An air piston of 15.7 mm diameter has to be stopped quietly at both ends of its stroke, by the same part each time.

Requirements, with heights in mm from the end cap's face:

- The cap offers a round nose: 11.8 diameter up to 1.2, then a 12.5 barb, ending at 2. The part must hold on it without glue.
- The piston's flat face must first touch at height 4, and must never reach the nose.
- Each stop absorbs 0.15 J while 201 N of air thrust keeps pushing.
- The surrounding bore is 16.5, narrowing to 16 near height 4.
- Air enters from the side, around the part, and must reach the piston's whole face at the start of a stroke.
- Greased surroundings, -5 to 60 °C.
- 10,000 a year.

There are 2 mm in which to stop the piston, and the part must stretch over a barb. TPU of 98 Shore A does both, and at 10,000 a year it is injection moulded.

It is a ring 4 mm high and 15.5 mm across at the foot, so it has room to bulge in the bore. The foot has an 11.8 mm bore for 1.1 mm and lies behind the barb. Above it the bore opens to 12.5 mm. One degree of draft on the outside lets it leave the mould.

I estimate 700 N/mm. Then ½ × 700 × x² = 150 + 201x gives x = 1.0 mm, half of what is available. The rest is for softening at 60 °C, which has to be tested.

Four slots, 2 mm wide and 1 mm deep, cross the top face. Without them the piston would close the ring and air would push only on its rim.

CAD program (CadQuery, mm):

```python
"""Bumper. Its foot lies behind the cap's barb; the slots let air reach the whole face of the piston."""

from math import radians, tan
import cadquery as cq

NOSE_D, NOSE_L, BARB_D, BARB_L = 11.8, 2, 12.5, 0.8  # the bumper snaps over the barb
BUMPER_D, BUMPER_H, BUMPER_FOOT, BUMPER_DRAFT = 15.5, 4, NOSE_L - BARB_L - 0.1, 1
BUMPER_SLOTS, BUMPER_SLOT_W, BUMPER_SLOT_DEPTH = 4, 2, 1


def half_section(*corners):
    """A half section about Z, from corners (diameter, z)."""
    return cq.Workplane("XZ").polyline([(d / 2, z) for d, z in corners]).close()


bumper = half_section(
    (NOSE_D, 0),
    (BUMPER_D, 0),
    (BUMPER_D - 2 * BUMPER_H * tan(radians(BUMPER_DRAFT)), BUMPER_H),
    (BARB_D, BUMPER_H),
    (BARB_D, BUMPER_FOOT),
    (NOSE_D, BUMPER_FOOT),
).revolve(360, (0, 0, 0), (0, 1, 0))

slots = (
    cq.Workplane("XY")
    .workplane(offset=BUMPER_H)
    .polarArray(BUMPER_D / 2, 0, 360, BUMPER_SLOTS)
    .rect(BUMPER_D / 2, BUMPER_SLOT_W)
    .extrude(-BUMPER_SLOT_DEPTH)
)

result = bumper.cut(slots)
```
